A steering joint's U-shaped clamp is drawn onto the pinion shaft by one removable bolt, which also blocks the shaft from sliding out. Distances run from the outer face of the cheek under the head.

- Holes: 9 mm in this cheek, 11 mm in the far one, whose outer face is at 25.75 mm.
- Fixed nut: M8 × 1.25, threaded from 21.75 to 30.25 mm.
- Shaft: between 6.1 and 19.7 mm, with a notch that takes an 8 mm diameter.
- Tightening: 25 N·m with a 13 mm socket, about 15.6 kN of pull.
- The fitter must find the thread by feel.
- Room: 12 mm above the face and 42 mm below it.
- Wet, salty surroundings.
- 50,000 a year.

Pull sets the grade: 15,600 N over M8's 36.6 mm² is 426 MPa. Class 10.9 carries that at under half its yield. The bolt is 23MnB4, cold headed, thread rolled, hardened and tempered, then zinc plated against salt.

It is 38 mm long. Thread runs from 18 to 33.5 mm, so it fills the nut with some to spare at both ends, and mostly plain shank lies in the shaft's notch. A 1.5 mm cone then leads to a 5 mm pilot, 3 mm long, which enters the nut before the thread does and lines the bolt up.

Without the bolt the shaft could slide out of the clamp. So the thread carries a dry locking patch, which is not drawn, between 21.75 and 30.25 mm, where it sits in the nut; it keeps the bolt from shaking loose on the road.

The 17 mm flange spreads the pull round the 9 mm hole: 15,600/163 mm² = 96 MPa. Above it stands a 13 mm hexagon, 7.5 mm to the top of the head. A 0.4 mm radius eases the corner under the head.

The model, in FreeCAD:

```python
"""Bolt. The flange bears at z = 0, and the shank points to +z."""

import math

import FreeCAD as App
import Part
from FreeCAD import Vector

BOLT_D = 8
BOLT_L = 38
TIP_D = 5
TIP_L = 3
TIP_CONE = 1.5
TIP_EDGE = 0.4
FLANGE_D, FLANGE_H, HEAD_AF, HEAD_H, NECK_R = 17, 2, 13, 7.5, 0.4  # flanged head for a 13 mm socket

shank_l = BOLT_L - TIP_L - TIP_CONE
flange = Part.makeCylinder(FLANGE_D / 2, FLANGE_H, Vector(0, 0, -FLANGE_H))
shank = Part.makeCylinder(BOLT_D / 2, shank_l)
cone = Part.makeCone(BOLT_D / 2, TIP_D / 2, TIP_CONE, Vector(0, 0, shank_l))
tip = Part.makeCylinder(TIP_D / 2, TIP_L, Vector(0, 0, BOLT_L - TIP_L))
bolt = flange.multiFuse([shank, cone, tip]).removeSplitter()


def circles(shape, radius, z):
    """Circular edges of the given radius at height z."""
    return [
        e for e in shape.Edges
        if isinstance(e.Curve, Part.Circle)
        and abs(e.Curve.Radius - radius) < 1e-3
        and abs(e.Curve.Center.z - z) < 1e-3
    ]


bolt = bolt.makeFillet(NECK_R, circles(bolt, BOLT_D / 2, 0))
bolt = bolt.makeChamfer(TIP_EDGE, circles(bolt, TIP_D / 2, BOLT_L))

head_r = HEAD_AF / math.cos(math.pi / 6) / 2
corners = [
    Vector(head_r * math.cos(i * math.pi / 3), head_r * math.sin(i * math.pi / 3), -HEAD_H)
    for i in range(6)
]
head = Part.Face(Part.makePolygon(corners + [corners[0]])).extrude(Vector(0, 0, HEAD_H - FLANGE_H))

result = bolt.fuse(head).removeSplitter()
Part.show(result)
```
